On an elbow shaft, one taper-roller bearing has to be located firmly while the other is left free for setting. Something must fill the 20 mm between the shaft's collar and the inner ring of the locating bearing. The collar offers a flat face out to 38.6 mm diameter. From it the shaft runs 36 mm thick for 13 mm, then tapers to the bearing's 35 mm bore. A housing turns round the whole at 52 mm diameter, and a locknut presses the ring inward with up to 10 kN. One per arm, 60 a year.

The job is to pass 10 kN squarely from ring to collar. A plain sleeve does that, turned from C45 bar with both faces parallel, since a tilted face would tilt the bearing's ring.

Its bore is 36.2 mm, so it slips over the thicker part of the shaft. At 40 mm outside it stays 6 mm clear of the turning housing, and the bearing, a 32007, allows no more. The locknut presses on the ring's wide end, so the sleeve meets the narrow one, where a shoulder may be only about 40 mm across to keep off the roller cage. A stouter sleeve of 44 mm would be 4 mm over and could rub the cage. The body carries 10 kN on 227 mm², or 44 MPa.

The narrow place is the collar, whose flat touches the sleeve only between 36.2 and 38.6 mm: 141 mm² and 71 MPa. C45 takes that without setting, so the bearing keeps its clamp. I blacken it against rust.

The part in CadQuery (millimetres):

```python
"""Elbow spacer."""

import cadquery as cq

SHAFT_COLLAR = 41
SHAFT_SEAT = 61
LEVER_BORE = 36

result = (
    cq.Workplane("XY")
    .circle(40 / 2)
    .circle((LEVER_BORE + 0.2) / 2)  # keeps off the bearing's roller cage
    .extrude(SHAFT_SEAT - SHAFT_COLLAR)
)
```
